Our robot has an open slot all round its body for a laser scanner. Behind the scanner the slot needs a back wall, so that visitors don't look in at boards and cables. It should also pick up the violet light of the ledge around it.

Measure from the robot's vertical axis, y backward. The wall stands on a flat floor, and a deck lies 30 mm above. The floor has an opening of 330 × 286 mm with 80 mm corners, centred at y 45; the wall goes round it. Spacers 8 mm across flats at x ±180, y -5 and 95 stay inside. Outside stay the scanner (60 mm diameter, y -160, needing at least 210° of view), two 44 mm speaker grilles at x ±183, y -128, cable holes 14 mm wide at (216, 10) and (-216, -10), and the LED strip on the ledge's inner edge, which comes in as far as (±177, 171) at the back corners. There is no load beyond a cleaning cloth. It is to be made in two halves, 600 a year in all.

Opal acrylic takes up the ledge's light, hides what lies behind it and bends cleanly when hot, so each half is a laser-cut 3 mm strip with two bends. No mould is needed.

Together the halves form a ring of 400 × 300 mm outside, centred at y 45. That leaves 4 mm of floor between the opening and the wall at front and back, and puts the sides between the spacers and the cable holes.

The corners have a radius of 90 mm. From the scanner, the sight lines just touch them 23° behind straight sideways, which gives 180 + 2 × 23 = 226° of view. The same round corners keep the wall 21 mm away from the speaker grilles and, at the back, 4 mm from the LED strip.

The wall is 29.5 mm high, so the deck above never presses on it. Its lower edge is glued to the floor, as nothing else holds it. Each half stops 0.3 mm short of the middle plane. Both halves are the same piece, one turned by 180°.

The model, in FreeCAD:

```python
"""Slot wall. Half of the wall that shuts the slot behind the scanner, whose field stays over 210 degrees. It takes the ledge's glow.
This is the front half. The origin lies on the floor in the middle of the ring, 45 behind the robot's axis."""

import FreeCAD as App
import Part
from FreeCAD import Vector

SEAM = 0.6
BAND_LOW = 251
BAND_T = 6
BAND_Z = BAND_LOW - BAND_T
SLOT_T = 3
SLOT_WALL = (400, 300)
SLOT_R = 90
RIM_Z = 275
SLOT_WALL_H = RIM_Z - BAND_Z - 0.5


def front_half(wide, deep, radius):
    """Front half of a rounded block, up to the seam."""
    block = Part.makeBox(wide, deep / 2 - SEAM / 2, SLOT_WALL_H, Vector(-wide / 2, -deep / 2, 0))
    corners = [e for e in block.Edges
               if e.BoundBox.ZLength > SLOT_WALL_H / 2 and e.CenterOfMass.y < -deep / 4]
    return block.makeFillet(radius, corners)


wide, deep = SLOT_WALL
outer = front_half(wide, deep, SLOT_R)
inner = front_half(wide - 2 * SLOT_T, deep - 2 * SLOT_T, SLOT_R - SLOT_T)
wall = outer.cut(inner)

result = wall
Part.show(result)
```
